A 20 mm ball screw spline runs through the front of a robot arm. Its two nuts need a common holder that lines them up in the cast frame. The nuts arrive on the shaft and must not come off it, or they lose their balls; they can be slid apart.

Datum: shaft axis and the holder's lower face, heights upward.

- Spline nut, from below: body Ø56 × 36, flange Ø72 against height 0.
- Screw nut, from above: body Ø56 × 24, flange Ø72 against height 80.
- Both: six M4 on Ø64, the first at 30°.
- Frame: bore Ø74.03 from height 8 upward; below it a recess Ø96.5 whose end face, at height 8, has four M4 threads on Ø84, at 45°.

Loads: 800 N along the shaft, 100 N m of tilt from the spline nut. Inside a closed housing. 200 a year.

The nuts stay on the shaft, so the holder has to come from the side. It is a tube with one slot, 21 mm wide, through its full length: the shaft passes with 0.5 mm on each side, and then the nuts slide in from both ends.

It is turned from 6061-T6, so that one bore of 56.03 mm lines up both nuts. Slot and holes are milled, and the piece is anodised. A tube can spring by more than the bore's 0.03 mm of play when it is slit, so bore and body get their last cut after the slot, with the piece clamped endwise by its flange.

The body is 73.9 mm outside, which leaves a wall of 8.9 mm for the M4 threads, 12 mm deep below and 15 mm above. With the first screw at 30°, the slot lies midway between two screws, 3.5 mm from their threads.

A flange of Ø96 × 8 mm fills the frame's recess. Its four screws carry the load downward, 200 N each at 800 N; the tilt adds less than 100 N m / 0.09 m = 1,110 N to any one, with the lever taken from the flange's far edge. Once in the frame, the slotted tube is surrounded by the bore with 0.13 mm of play.

The part in OpenSCAD (millimetres):

```openscad
// Nut carrier. The shaft's axis is x = y = 0; the lower face, the brief's height 0, lies at z = 296.

$fn = 96;
eps = 0.01;

FRAME_Z = 296;
NUT_BODY = 56;
NUT_PCD = 64;
PITCH = 0.7;  // M4
CLEAR = 4.5;  // M4
DRILL_POINT = 140;
LEAD_IN = 0.5;

FIT = 0.03;  // play of a pilot
TOWER_Z = 376;
// the frame's bore of this diameter lets the screw nut's flange through; the slot passes the shaft
NUT_CARRIER_D = 74;
NUT_CARRIER_FLANGE = [96, 8];
NUT_CARRIER_PCD = 84;
NUT_CARRIER_SLOT = 21;
SLEEVE_PLAY = 0.1;
THREAD_D = 4;
SPLINE_NUT_THREAD = 12;
SCREW_NUT_THREAD = 15;

// Places its children on a bolt circle.
module ring(d, count, start = 0) {
    for (k = [0 : count - 1])
        rotate([0, 0, start + 360 * k / count])
            translate([d / 2, 0, 0])
                children();
}

// A tapped blind hole, downward from z = 0; it goes on at the drill's size and ends in its point.
module tapped(d, depth, pitch) {
    r = (d - pitch) / 2;
    deep = depth + 2.5 * pitch;
    rotate_extrude()
        polygon([
            [0, eps], [d / 2, eps], [d / 2, -depth],
            [r, -depth], [r, -deep], [0, -deep - r / tan(DRILL_POINT / 2)]
        ]);
}

// The turned piece, with the edges of its outside and bore broken.
module spun() {
    flange_r = NUT_CARRIER_FLANGE[0] / 2;
    flange_z = FRAME_Z + NUT_CARRIER_FLANGE[1];
    sleeve_r = (NUT_CARRIER_D - SLEEVE_PLAY) / 2;
    bore_r = (NUT_BODY + FIT) / 2;
    c = LEAD_IN;
    rotate_extrude($fn = 192)
        polygon([
            // outside
            [flange_r - c, FRAME_Z], [flange_r, FRAME_Z + c],
            [flange_r, flange_z - c], [flange_r - c, flange_z],
            [sleeve_r, flange_z],
            [sleeve_r, TOWER_Z - c], [sleeve_r - c, TOWER_Z],
            // bore
            [bore_r + c, TOWER_Z], [bore_r, TOWER_Z - c],
            [bore_r, FRAME_Z + c], [bore_r + c, FRAME_Z]
        ]);
}

difference() {
    spun();

    // slot
    translate([-NUT_CARRIER_FLANGE[0], -NUT_CARRIER_SLOT / 2, FRAME_Z - 1])
        cube([NUT_CARRIER_FLANGE[0], NUT_CARRIER_SLOT, TOWER_Z - FRAME_Z + 2]);

    // spline nut threads
    translate([0, 0, FRAME_Z])
        ring(NUT_PCD, 6, 30)
            rotate([180, 0, 0])
                tapped(THREAD_D, SPLINE_NUT_THREAD, PITCH);

    // screw nut threads
    translate([0, 0, TOWER_Z])
        ring(NUT_PCD, 6, 30)
            tapped(THREAD_D, SCREW_NUT_THREAD, PITCH);

    // flange holes
    translate([0, 0, FRAME_Z - 0.5])
        ring(NUT_CARRIER_PCD, 4, 45)
            cylinder(d = CLEAR, h = NUT_CARRIER_FLANGE[1] + 1);
}
```
